A cable harness, 15 mm thick, leaves a plastic pipe inside a robot's forearm. The forearm and pipe roll by ±300° while the harness is held still behind them, so it rubs and twists at the exit. Design the end piece that protects the cables and keeps the pipe from wandering lengthwise.

All distances run forward from the joint face between shaft and forearm, on the common axis.

- Pipe: polyethylene, 75 outside, 66 inside, with its end at 17 mm.
- Shaft: its end face is at 5 mm, with a bore of 76.
- Forearm: a recess of 100 mm reaches to 9 mm, then a bore of 90 to 22 mm. Beyond that the room opens to 152 or more.

The pipe and your part go in before the forearm is screwed on. No grease, please: the cables lie bare in their sleeve. Annual need: 1,000.

Shaft and forearm leave a 4 mm gap between them, and that gap can do the fastening. A flange 98 mm across and 3.9 mm thick is caught in it, with 0.1 mm of play, so the part needs no screws.

Behind, a socket of 74.8 mm has a lead-in of 1 mm, grips the 75 mm pipe over 11 mm and ends in a shoulder at 17 mm. Pipe and mouth then hold together during assembly, and the flange fixes both lengthwise. The bore goes on at the pipe's 66 mm, so the harness meets no step.

In front, the body is 89.6 mm across to pass the forearm's bore, and reaches to 30 mm, 8 mm beyond the wall. There the bore opens on a 10 mm radius, so the cables bend over a curve and not an edge.

Acetal slides dry against the cable sleeve. At 1,000 a year it is turned from tube; a mould wouldn't pay for such a simple ring.

The model, in FreeCAD:

```python
"""Liner mouth."""

import math
import FreeCAD as App
import Part
from FreeCAD import Vector

FOREARM_X = 250
SHAFT_END = -165
LINER = (75, 66, SHAFT_END + 4, FOREARM_X + 17)

seat_r = (LINER[0] - 0.2) / 2
bore_r = LINER[1] / 2
flange_r = 98 / 2
body_r = 89.6 / 2
bottom, top = 5, 30
shoulder = LINER[3] - FOREARM_X
chamfer = 1
corner = 10

# Half section in the XZ plane, from the foot of the rounded mouth to its top
points = [
    (bore_r, top - corner),
    (bore_r, shoulder),
    (seat_r, shoulder),
    (seat_r, bottom + chamfer),
    (seat_r + chamfer, bottom),
    (flange_r, bottom),
    (flange_r, 8.9),
    (body_r, 8.9),
    (body_r, top - chamfer),
    (body_r - chamfer, top),
    (bore_r + corner, top),
]
outline = Part.makePolygon([Vector(r, 0, z) for r, z in points])

back = corner * (1 - math.sqrt(0.5))
mouth = Part.Arc(
    Vector(bore_r + corner, 0, top),
    Vector(bore_r + back, 0, top - back),
    Vector(bore_r, 0, top - corner),
).toShape()

profile = Part.Face(Part.Wire(outline.Edges + [mouth]))
result = profile.revolve(Vector(0, 0, 0), Vector(0, 0, 1), 360)
Part.show(result)
```
